An inductive overtravel switch on a robot's shoulder must see two steel screw heads pass at a gap of 3 mm. It sits on an unmachined cast wall, so something has to make up the height.

Measure from the wall's nominal face. The screw heads pass at 28 mm and the switch is 22 mm high. The real wall may lie up to 2 mm higher or 3 mm lower. The switch's foot is 46 × 64 mm, and two M5 screws, 44 mm apart on its long centre line, go through it into the wall. No load but the screws' clamping; clean-room air. One per robot, 200 robots a year.

With the wall at its nominal place the stack needs 28 − 22 − 3 = 3 mm, so the standard shim is 3 mm thick. Machining the wall would cost a set-up on a large casting. Instead the fitter measures the gap and picks a shim between 1 and 6 mm, which covers the casting's whole scatter.

The outline copies the switch's foot, 46 × 64 mm with 4 mm corners, so that the foot is supported all over and no ledge gathers dirt. Two 5.5 mm holes pass the M5 screws.

It is laser-cut from stainless 304 sheet and tumbled to take off the burr. Stainless needs no paint, whose thickness would upset the gap. One cutting file serves every thickness.

The model, in FreeCAD:

```python
"""Switch shim."""

import FreeCAD as App
import Part
from FreeCAD import Vector

CLEAR = {3: 3.4, 4: 4.5, 5: 5.5, 6: 6.6, 8: 9, 10: 11, 12: 13.5, 16: 17.5, 20: 22}

SWITCH_SPOTS = [(0, -22), (0, 22)]


def round_holes(spots, d):
    return [(u, v, d) for u, v in spots]


SHIM = (3, (0, 0, 46, 64, 4), round_holes(SWITCH_SPOTS, CLEAR[5]))  # chosen at assembly, 1 to 6 thick, to set the switch's gap on the cast wall
thick, shape, windows = SHIM

x, y, wide, long, radius = shape
plate = Part.makeBox(wide, long, thick, Vector(x - wide / 2, y - long / 2, 0))
plate = plate.makeFillet(radius, [e for e in plate.Edges if e.BoundBox.ZLength > thick / 2])
for x, y, d in windows:
    plate = plate.cut(Part.makeCylinder(d / 2, thick + 2, Vector(x, y, -1)))

result = plate
Part.show(result)
```
